Design the bowl that catches oil under a car's sump; 3,000 a year. Tooling for this part may cost 5,000 euros at most. Datum: the centre of the floor's underside.

- Below, a steel spigot carries it, with a 38 mm shoulder at the datum and a 30 mm pilot rising through the floor.
- Inside, a flat steel doubler, 110 mm across and 3 mm thick, lies on the floor round the pilot, which ends flush with its top.
- A perforated steel grate, 416 mm across and 1.5 mm thick, rests in the bowl and lifts out. Filters drip on it, and at least 5 L should fit below.

The opening must be 400 mm or more, and the bowl must hold 15 L with its outlet shut. Stay within 500 mm across and 210 mm high. Oil comes at up to 80 °C and should run out without scraping. The grate may carry 150 N.

The tooling limit rules out a draw tool of this size. A round bowl can be spun over one mandrel, so it is spun from DC01, 1 mm thick, and powder coated. Corners have radii of at least 4 mm, four thicknesses, for the roller to follow.

The floor is flat to about 58 mm radius, which gives the doubler its seat. From there a 31 degree cone leads oil toward the middle, where a 30.2 mm hole takes the spigot's pilot.

The last of the oil does not run out yet: inside the bowl, the doubler stands 3 mm above the floor and holds back about 8 mL between its rim and the cone. Its designer is therefore asked to move it, unchanged, under the floor, onto the spigot's shoulder, before the bowl is made; the 4 mm pilot then ends flush with the floor's inside, and the bowl sits 3 mm higher. The weld that seals the pilot to the floor must be ground flush inside, as a bead 1 mm high would hold back about 10 mL.

At 96 mm a step carries the grate, which bears on about 8 mm of flat all round. About 6 L fits below it. The wall then rises almost straight to 188 mm, and the bowl holds about 19 L to the brim.

The lip is turned outward to 450 mm diameter. It stiffens the thin wall and keeps the cut edge from pointing up at the mechanic's hands.

The part in OpenSCAD (millimetres):

```openscad
// Bowl.

$fn = 96;

SPIGOT_PILOT = 30;
BOWL_T = 1;
BOWL_H = 188;
BOWL_LIP_R = 225;
BOWL_R = 216;
BOWL_CORNER = 4;
BOWL_FLOOR_R = 60;
BOWL_CONE_R = 195;
BOWL_CONE_H = 82;
BOWL_STEP_H = 95;
MARGIN = 20;  // the cavity runs past the lip by this much, to be trimmed

// The outline of the cavity, run past the centre hole and the lip.
module bowl_inside() {
    step = BOWL_STEP_H + BOWL_T;
    top = BOWL_H;
    r = BOWL_CORNER + BOWL_T;

    offset(r = -r) offset(delta = r)      // inner corners
        offset(r = r) offset(delta = -r)  // outer corners
            polygon([
                [5, BOWL_T], [BOWL_FLOOR_R, BOWL_T],
                [BOWL_CONE_R - BOWL_T, BOWL_CONE_H], [BOWL_CONE_R - BOWL_T + 0.5, step],
                [BOWL_R - BOWL_T - 1, step], [BOWL_R - BOWL_T, top],
                [BOWL_LIP_R + MARGIN, top], [BOWL_LIP_R + MARGIN, top + MARGIN],
                [5, top + MARGIN]
            ]);
}

// trim to the centre hole and the rim
module trim() {
    hole_r = SPIGOT_PILOT / 2 + 0.1;
    translate([hole_r, -MARGIN / 2])
        square([BOWL_LIP_R - hole_r, BOWL_H + MARGIN]);
}

rotate_extrude($fn = 360)
    intersection() {
        difference() {
            offset(delta = BOWL_T) bowl_inside();
            bowl_inside();
        }
        trim();
    }
```
